- Sits between a camera gimbal and four soft dampers, under a small aircraft's nose.
- Datum: the gimbal's vertical axis; x forward.
- Gimbal motor: 24 mm across, bolted up against the plate's underside by three M2 screws on a 7 mm radius, the first on +x. Its own lead leaves at its rim, under the plate; those of the gimbal's other two motors and of the camera come up through its hollow middle, in a bush for a 5 mm hole.
- Dampers: silicone, at x -28 and 8, y ±17. Each has a neck 7 mm across, with a groove for an edge 1.5 mm thick.
- Load: 0.2 kg hangs on it; allow five times that, 10 N, on a hard landing.
- It must be stiff beside the dampers, which give 1.5 N/mm each.
- Spray and dust. One per aircraft, so 3,000 a year.

The dampers' grooves ask for a 1.5 mm edge, so a flat sheet does the whole job. It is laser-cut from 5052 aluminium, deburred so that no edge cuts the silicone, and painted.

The plate measures 50 × 46 mm with 5 mm corners, centred on the dampers and not on the motor. This leaves 3.5 mm of metal beyond the damper holes at the ends and 2.5 mm at the sides.

Bending is slight. 10 N on the axis, 28 mm from one pair of dampers and 8 from the other, gives 10 × 28 × 8 / 36 = 62 N mm. Across the cable hole, 41 mm of width remain: 62 / (41 × 1.5² / 6) = 4 MPa. No folds or ribs are needed.

The model, in CadQuery:

```python
"""Damping plate."""

import cadquery as cq

GIMBAL_SCREWS = 7
DAMPERS = [(x, y) for x in (-28, 8) for y in (-17, 17)]
DAMPER_NECK = 7
PLATE_T = 1.5


plate = (
    cq.Workplane("XY")
    .center(-10, 0)
    .rect(50, 46)
    .extrude(PLATE_T)
    .edges("|Z")
    .fillet(5)
)

# Three screw holes and the cable's hole for a gimbal motor.
plate = (
    plate.faces(">Z")
    .workplane(origin=(0, 0, 0))
    .pushPoints([(0, 0)])
    .hole(5)
    .polarArray(GIMBAL_SCREWS, 0, 360, 3)
    .hole(2.2)
    .pushPoints(DAMPERS)
    .hole(DAMPER_NECK)
)

result = plate
```
